- Lower half of a pool cleaner's hull; it holds at least 2 litres of dirt. 50,000 a year.
- Datum: pool floor z = 0, x along travel, y = 0 on the centreline; mm.
- Upper shell: seam at z = 67, body 324 wide there. On each side a tab, x = ±29, hangs down to z = 57. The tabs' four hooks span x = ±13 to ±26 on both sides, inner faces at y = ±160.6; their catching faces rise inward from z = 60.1 to 60.6. A fingertip must get behind them.
- Filter ring rests at z = 65.5.
- Sealed motor box, 162 x 104 with R22 corners, x = -72 to 90, reaches down to z = 14 and needs pool water round it.
- Wheels 32 across, 16 wide, axles at z = 16: (-140, 0), (0, ±143.5); castor pivot (146, 0), a 4 mm pin, trail 8.
- Inlet flaps hinge at x = ±99, z = 34.7, over openings 14 x 112. Four keepers 10 wide, seated at z = 36.4, hold their pins down, each with a 2.9 x 9.5 tapping screw at (±99, ±66).
- Brush bars at x = ±84, held at y = ±85. They and the three fixed wheel forks have pairs of snap legs, 12 over the pair and 7 wide, that catch 10 above their seats.
- Lifted full, 80 N in all, nose down; it must drain. Each drain gets a rubber umbrella valve below, 24 across with a 4 mm stud, which suction shuts, and a mesh 24 across on the floor above, which keeps the dirt in. Chlorine, sun.

The tray is a large open bin with many fittings below, so it is one injection moulding in ASA, which stands sun. The wall is 3.2.

The motor box gets an open shaft with a 2.4 wall up to z = 65.5. Pool water reaches the box, and the shaft's top carries the filter, together with ribs along the rim. Walls round the inlet openings rise to z = 33, so settled dirt stays in when the flaps fall shut.

Wheel pockets open to the sides and have their roofs at z = 40. Three have a socket for a fork, and the front one a 4.25 bore for the castor's pin.

Each hook meets three barbs 2.4 wide with ramps on top. At 80 N a hook carries 20 N if the four share evenly. A scoop 24 wide between the hooks of each side gives room for the finger. A lip 4.5 high locates the shell. Of the four drains two lie in the nose, the lowest place when the tray hangs.

The part in FreeCAD (millimetres):

```python
"""Tray."""

import math
import FreeCAD as App
import Part
from FreeCAD import Vector

SEAM = 67
HALF_WIDTH = 162
SHELL_RIM = [(166.5, 0), (157.5, 30), (154, 36.5), (118.5, 105.5), (65, HALF_WIDTH), (-65, HALF_WIDTH), (-118.5, 105.5), (-156.5, 31), (-154.8, 25), (-160, 0)]
SHELL_BENDS = [24, 2, 2, 45, 30, 30, 45, 1.5, 1.5, 22]
TRAY_WALL, FLOOR, KNEE = 3.2, 12, 45  # floor gap
LIP_INSET = 1.65
LIP_H = 4.5
TRAY_FOOT = [(158, 0), (150.5, 28), (148, 34), (113, 99), (56, 140), (-56, 140), (-103, 93), (-135, 28), (-136.5, 22), (-139, 0)]
MEDIUM = (2.9, 9.5, 2.4, 3.3, 6)
TAB_HALF = 29
TAB_KNEE = 62.2
TAB_T = 1.4
TAB_INNER = HALF_WIDTH - TAB_T
CATCH = 60.2
CATCH_DEPTH = 2.5
CATCH_ANGLE = 10
CATCH_RISE = CATCH_DEPTH * math.tan(math.radians(CATCH_ANGLE))
BARBS, BARB_W, BARB_UNDER = (14.7, 19.5, 24.3), 2.4, CATCH + CATCH_RISE + 0.4
SCOOP_HALF, SCOOP_Y, SCOOP_TOP, SCOOP_WALL = 12, 151, 61, 2.4  # room for a fingertip behind each tab
GUARD_WIDTH, GUARD_END = 3.5, 47
RIM_RIBS = [(46, 155, 83), (94, 125, 38), (128, 76, 29), (150, 32, 8)]  # x, y and heading in one quarter
BOX_X = (-72, 90)
BOX_HALF = 52
BOX_R = 22
WHEEL_D = 32
CASTOR_X, CASTOR_ROOM, CASTOR_PIN = 146, 25.5, (4, 18)
FIXED_WHEELS = {"rear": (-140, 0), "left": (0, 143.5), "right": (0, -143.5)}
FORK_GAP = 17
FORK_CHEEK = 2.5
POCKET_ROOF = 40
CASTOR_SOCKET_TOP = 51.7
LEG_SPAN = 12
LEG_W = 7
LEG_L = 10
INLET_X = (100, 114)
INLET_HALF = 56
INLET_TOP = 33
INLET_AXIS = (99, 0, 34.7)
TRUNNION_D = 3
KEEPER_Z = 36.4
KEEPER_W = 10
KEEPER_SCREW = 66
BRUSH_X = 84
BRUSH_CLIP = 85
FLOOR_RIBS, FLOOR_RIB_END = (-60, -42, -24, 24, 42, 60), 120
DRAINS = [(0, 95), (129.2, 38.4)]
DRAIN_WINDOWS = (4.5, 10.2)
FILTER_Z = 65.5
UP = Vector(0, 0, 1)


def level(plan, z):
    return [(x, y, z) for x, y, *_ in plan]


def both_sides(half):
    """A whole ring from its left half."""
    return [Vector(*p) for p in half] + [Vector(x, -y, z) for x, y, z in half[::-1] if y]


def grown(half, by):
    """A half ring moved outward in plan, at the same heights."""
    ring, out = both_sides(level(half, 0)), []
    for i, (x, y, *z) in enumerate(half):
        a, b = ((q - p).normalize().cross(UP) for p, q in ((ring[i - 1], ring[i]), (ring[i], ring[(i + 1) % len(ring)])))
        shift = (a + b) * (by / (1 + a.dot(b)))
        out.append((x + shift.x, y and y + shift.y, *z))
    return out


def blended(points, setbacks, closed):
    """Control points of parabolic spans: straight from corner to corner, rounded at each."""
    def toward(i, k):
        way = points[k] - points[i]
        return points[i] + way * min(setbacks[i] / way.Length, 0.94 * setbacks[i] / (setbacks[i] + setbacks[k]))

    runs = [[toward(i, i - 1), p, toward(i, (i + 1) % len(points))] if setbacks[i] else [p] for i, p in enumerate(points)]
    ends = runs[:1] if closed else []
    out = [p for run, after in zip(runs, runs[1:] + ends) for p in (*run, (run[-1] + after[0]) * 0.5)]
    return out + (runs[0][:1] if closed else runs[-1])


def outline(half, bends):
    return blended(both_sides(half), bends + [b for b, p in zip(bends[::-1], half[::-1]) if p[1]], True)


def flat(ring):
    edges = []
    for i in range(0, len(ring) - 1, 2):
        curve = Part.BezierCurve()
        curve.setPoles(ring[i:i + 3])
        edges.append(curve.toShape())
    return Part.Face(Part.Wire(edges))


def patch(poles):
    surface = Part.BezierSurface()
    surface.increase(2, 2)
    for u, row in enumerate(poles, 1):
        for v, pole in enumerate(row, 1):
            surface.setPole(u, v, pole)
    return surface.toShape()


def enclosed(faces):
    solid = Part.makeSolid(Part.makeShell(faces))
    if not solid.isValid():
        solid.fix(1e-7, 1e-7, 1e-4)
    return solid


def skin(halves, bends, creases=None):
    """A solid through the rings, with flat ends."""
    rings = [outline(h, bends) for h in halves]
    net = [blended(column, creases or [0] * len(rings), False) for column in zip(*rings)]
    faces = [patch([column[j:j + 3] for column in net[i:i + 3]]) for i in range(0, len(net) - 1, 2) for j in range(0, len(net[0]) - 1, 2)]
    return enclosed([*faces, flat(rings[0]), flat(rings[-1])])


TRAY_RINGS = [level(TRAY_FOOT, FLOOR), level(grown(SHELL_RIM, -3), KNEE), level(SHELL_RIM, SEAM)]


def rim_band(low, high, inset, lean):
    """A slice of the body's plan, set in from the rim; its top is smaller by lean."""
    return skin([level(grown(SHELL_RIM, -inset), low), level(grown(SHELL_RIM, -inset - lean), high)], SHELL_BENDS)


def tray_skin(wall=0.0):
    """The tray is listed from its floor up, and its room is open at the top."""
    if not wall:
        return skin(TRAY_RINGS, SHELL_BENDS, [0, 5, 0])
    rings = [level(grown(TRAY_FOOT, -0.55 * wall), FLOOR + wall), level(grown(SHELL_RIM, -3 - wall), KNEE + 0.35 * wall), level(grown(SHELL_RIM, 0.2 - wall), SEAM + LIP_H + 1.5)]
    return skin(rings, SHELL_BENDS, [0, 5, 0])


def paired(spots):
    return [(x, side * y) for x, y in spots for side in ((1, -1) if y else (1,))]


def quartered(spots):
    return paired([(side * x, y) for x, y in spots for side in (1, -1)])


def oblong(x0, x1, y0, y1, r=0.0):
    """A plan lists its corners counter-clockwise: centre, radius, and the headings of the sides before and after."""
    return [(x1 - r, y1 - r, r, 0, 90), (x0 + r, y1 - r, r, 90, 180), (x0 + r, y0 + r, r, 180, 270), (x1 - r, y0 + r, r, 270, 360)]


def centred(length, width, r=0.0):
    return oblong(-length / 2, length / 2, -width / 2, width / 2, r)


def box_plan(out):
    return oblong(BOX_X[0] - out, BOX_X[1] + out, -BOX_HALF - out, BOX_HALF + out, BOX_R + out)


def corner_points(plan, inset, z):
    """One point for each sharp corner and three for each round one."""
    runs = []
    for x, y, r, start, end in plan:
        a, b = math.radians(start), math.radians(end)
        if r:
            runs.append([Vector(x + (r - inset) * math.cos(t), y + (r - inset) * math.sin(t), z) for t in (a, (a + b) / 2, b)])
        else:
            shift = inset / (1 + math.cos(b - a))
            runs.append([Vector(x - shift * (math.cos(a) + math.cos(b)), y - shift * (math.sin(a) + math.sin(b)), z)])
    return runs


def cap(runs):
    edges = []
    for i, run in enumerate(runs):
        edges.append(Part.makeLine(runs[i - 1][-1], run[0]))
        if len(run) == 3:
            edges.append(Part.Arc(*run).toShape())
    return Part.Face(Part.Wire(edges))


def tapered(plan, root, tip, draft=1.0):
    """The plan, drawn from height root to height tip, and narrowing on the way."""
    inset = abs(tip - root) * math.tan(math.radians(draft))
    near, far = corner_points(plan, 0, root), corner_points(plan, inset, tip)
    faces = [cap(near), cap(far)]
    for i, (x, y, r, start, end) in enumerate(plan):
        a, b, c, d = near[i - 1][-1], near[i][0], far[i][0], far[i - 1][-1]
        faces.append(Part.Face(Part.makePolygon([a, b, c, d, a])))
        if r:
            faces.append(Part.makeLine(b, c).revolve(Vector(x, y, 0), UP, end - start))
    return enclosed(faces)


def spot(x=0, y=0, turn=0):
    return App.Placement(Vector(x, y, 0), App.Rotation(UP, turn))


def placed(solid, at):
    return [solid.transformed(place.toMatrix()) for place in at]


def pad(plan, root, tip, draft=1.0, at=(App.Placement(),)):
    return placed(tapered(plan, root, tip, draft), at)


def boss(spots, d, root, tip, draft=1.0):
    """Round bosses, d across at the tip."""
    h, way = abs(tip - root), Vector(0, 0, tip - root)
    if not draft:
        return [Part.makeCylinder(d / 2, h, Vector(x, y, root), way) for x, y in spots]
    return [Part.makeCone(d / 2 + h * math.tan(math.radians(draft)), d / 2, h, Vector(x, y, root), way) for x, y in spots]


def sector(r0, r1, start, end, root, tip, draft=1.0):
    """A piece of a ring, narrowing from root to tip."""
    h, middle = tip - root, (start + end) / 2
    inset = h * math.tan(math.radians(draft))
    base = Vector(0, 0, root)
    ring = Part.makeCone(r1, r1 - inset, h, base).cut(Part.makeCone(r0, r0 + inset, h, base))
    a, b = math.radians(start), math.radians(end)
    wedge = [
        (0, 0, 0, end + 90, start + 270),
        (2 * r1 * math.cos(a), 2 * r1 * math.sin(a), 0, start - 90, middle),
        (2 * r1 * math.cos(b), 2 * r1 * math.sin(b), 0, middle, end + 90),
    ]
    return ring.common(tapered(wedge, root, tip, draft))


def places(spots):
    return [spot(x, y) for x, y in spots]


ENDS = [spot(), spot(turn=180)]
RIB_PLACES = [spot(sx * x, sy * y, sx * sy * heading) for x, y, heading in RIM_RIBS for sx in (1, -1) for sy in (1, -1)]
BRUSH_CLIPS = [spot(x, y, 90) for x, y in quartered([(BRUSH_X, BRUSH_CLIP)])]


def snap_sockets(body, at, root):
    body = body.fuse(pad(centred(LEG_SPAN + 4.6, LEG_W + 4.6, 2), root + 1, root + LEG_L, 1, at))
    return body.cut(pad(centred(LEG_SPAN + 0.5, LEG_W + 0.5), root, root + LEG_L, 0.6, at))


def wheel_pockets(out):
    """The pockets open to the tray's side; out grows them by a wall."""
    long, wide = WHEEL_D / 2 + 1.5 + out, FORK_GAP / 2 + FORK_CHEEK + 1.2 + out
    rear = oblong(-190, FIXED_WHEELS["rear"][0] + long, -wide, wide, 2 + out)
    side = oblong(-long, long, FIXED_WHEELS["left"][1] - wide, 190, 2 + out)
    x, r = CASTOR_X, CASTOR_ROOM + out
    front = [(x, 0, r, 90, 270), (190, -r, 0, 270, 360), (190, r, 0, 0, 90)]
    root, tip = FLOOR - 1, POCKET_ROOF + out
    return [tapered(rear, root, tip), tapered(front, root, tip)] + pad(side, root, tip, 1, ENDS)


def finger_scoops(out):
    plan = oblong(-SCOOP_HALF - out, SCOOP_HALF + out, SCOOP_Y - out, 190, 3 + out)
    return pad(plan, POCKET_ROOF - 2, SCOOP_TOP + out, 1, ENDS)


BARB_ROOT, BARB_TIP = TAB_INNER - 0.3, (TAB_INNER + CATCH_DEPTH, TAB_KNEE - 0.4)


def latch_barbs():
    """Three ribs over each hook of the left tab, with a ramp on top."""
    (y, z), back = BARB_TIP, BARB_ROOT - 0.8
    side = [(back, SEAM), (BARB_ROOT, SEAM), (y, z), (y, BARB_UNDER), (back, BARB_UNDER + (y - back) * CATCH_RISE / CATCH_DEPTH), (back, SEAM)]
    profile = Part.Face(Part.makePolygon([Vector(-BARB_W, *p) for p in side]))
    block = tapered(oblong(-BARB_W / 2 - 0.1, BARB_W / 2 + 0.1, y - 6, y + 6), SEAM, CATCH)
    rib = profile.extrude(Vector(2 * BARB_W, 0, 0)).common(block)
    return placed(rib, [spot(way * x, 0) for x in BARBS for way in (1, -1)])


def inlet_plan(out):
    return oblong(INLET_X[0] - 0.4 - out, INLET_X[1] + 0.4 + out, -INLET_HALF - 0.4 - out, INLET_HALF + 0.4 + out, 0.8 + out)


def make_tray():
    floor, axis = FLOOR + TRAY_WALL, INLET_AXIS[0]
    keepers = quartered([(axis, KEEPER_SCREW)])
    castor, drains = [(CASTOR_X, 0)], paired(DRAINS)
    cheeks = [end * spot(axis, side * (INLET_HALF + 1.3)) for end in ENDS for side in (1, -1)]

    room = tray_skin(TRAY_WALL)
    room = room.cut(wheel_pockets(TRAY_WALL - 0.5) + finger_scoops(SCOOP_WALL))
    room = room.cut(pad(centred(15, 2.2), FLOOR + 2, FILTER_Z, 0.55, RIB_PLACES))
    room = room.cut(pad(oblong(-1.1, 1.1, BOX_HALF - 12, FLOOR_RIB_END), FLOOR, floor + 12, 1, [end * spot(x, 0) for end in ENDS for x in FLOOR_RIBS]))

    tray = tray_skin().fuse(rim_band(SEAM, SEAM + LIP_H, LIP_INSET, 0.2))
    tray = tray.fuse(pad(centred(GUARD_WIDTH, 4), SEAM, GUARD_END, 1, places(quartered([(TAB_HALF + 0.6 + GUARD_WIDTH / 2, HALF_WIDTH - 2.2)]))))
    tray = tray.cut(room)
    tray = tray.cut(wheel_pockets(0) + finger_scoops(0))
    tray = tray.cut(pad(oblong(-TAB_HALF - 0.6, TAB_HALF + 0.6, BARB_ROOT - 0.4, 190), POCKET_ROOF - 2, SEAM, 1, ENDS))
    tray = tray.fuse([barb for rib in latch_barbs() for barb in placed(rib, ENDS)])
    tray = tray.fuse(pad(box_plan(3.9), FLOOR + 1, FILTER_Z))  # well for the motor unit
    tray = tray.cut(pad(box_plan(1.5), FLOOR, FILTER_Z))
    tray = tray.fuse(pad(inlet_plan(2), FLOOR + 1, INLET_TOP, 1, ENDS))
    tray = tray.fuse(pad(centred(KEEPER_W + 4.8, 2.6), FLOOR + 1, KEEPER_Z + 2, 0.6, cheeks))
    tray = tray.cut(pad(inlet_plan(0), FLOOR, INLET_TOP, 1, ENDS))
    tray = tray.cut(pad(centred(KEEPER_W + 0.3, 4), KEEPER_Z + 2, KEEPER_Z, 0, cheeks))
    tray = tray.cut(pad(centred(TRUNNION_D + 0.5, 4), KEEPER_Z, INLET_AXIS[2] - TRUNNION_D / 2 - 0.1, 1, cheeks))
    tray = tray.fuse(boss(keepers, MEDIUM[4], FLOOR + 1, KEEPER_Z, 0.6))
    tray = tray.cut(boss(keepers, MEDIUM[2] - 0.1, KEEPER_Z, KEEPER_Z - 9, 0.52))  # for a screw that cuts its own thread
    tray = tray.cut(boss(keepers, 2.6, FLOOR, KEEPER_Z - 11, 1))  # cored from below
    tray = snap_sockets(tray, places(FIXED_WHEELS.values()), POCKET_ROOF)
    tray = tray.fuse(boss(castor, CASTOR_PIN[0] + 4.6, POCKET_ROOF + 1, CASTOR_SOCKET_TOP))
    tray = tray.cut(boss(castor, CASTOR_PIN[0] + 0.25, POCKET_ROOF, CASTOR_SOCKET_TOP, 0))
    tray = snap_sockets(tray, BRUSH_CLIPS, FLOOR)
    tray = tray.cut(boss(drains, 4, FLOOR, floor, 0))
    window = sector(*DRAIN_WINDOWS, 7, 53, FLOOR, floor)
    tray = tray.cut(placed(window, [p * spot(turn=60 * k) for p in places(drains) for k in range(6)]))
    return tray.removeSplitter()


result = make_tray()
Part.show(result)
```
